Five capacitor cans stand in a row on a circuit board, and their metal ends must not touch its tracks. I need a part that keeps them 0.4 to 0.6 mm apart; one goes on each side of the line of leads, so 400,000 a year.

Take the board's centre as datum, X along the row and Z across. The board is 63.2 x 12 mm with fully round ends. The cans are 12.5 mm across, at 12.8 mm pitch from X = -25.6 to 25.6, and their ends are flat out to a radius of 5.25 mm. Each has two leads on Z = 0, 2.5 mm either side of its centre, in 1.0 mm holes. Keep 1 mm clear of the holes' edges so that solder can flow. The part must stay put while the cans are fitted. Air reaches 55 °C; flame class V-0.

The gap sets the thickness: one layer of 0.5 mm film, in the middle of the 0.4 to 0.6 mm allowed. I use flame-retardant polycarbonate with adhesive on one side, so it stays on the board while the leads are threaded through. The adhesive counts in the gap too: a layer of 0.05 mm brings it to 0.55 mm, still within the limit, and a thicker one should not be used.

Across the board, the usable band runs from 1.5 mm off the centre line, 1 mm clear of the holes, to 5.25 mm, where the cans' flat ends stop. A strip 3.5 mm wide, laid from 1.75 to 5.25 mm, fills nearly all of it.

One strip serves all five cans, so there is one piece to place instead of five. At 56 mm long it runs 2.4 mm past the centres of the outer cans. At that distance from the centre line the board's round ends leave about 57 mm, so a longer strip would soon overhang. The corners have a 1.5 mm radius. It is a plain outline that a steel-rule die cuts from the roll.

The part in CadQuery (millimetres):

```python
"""Spacer, drawn flat about its own centre: X along the row, Y across the board, Z its thickness.

On the board, the two strips' centres lie 3.5 mm either side of the line of leads.
"""

import cadquery as cq

SPACER_L = 56
SPACER_H = 3.5
SPACER_R = 1.5
SPACER_T = 0.5

result = (
    cq.Workplane("XY")
    .rect(SPACER_L, SPACER_H)
    .extrude(SPACER_T)
    .edges("|Z")
    .fillet(SPACER_R)
)
```
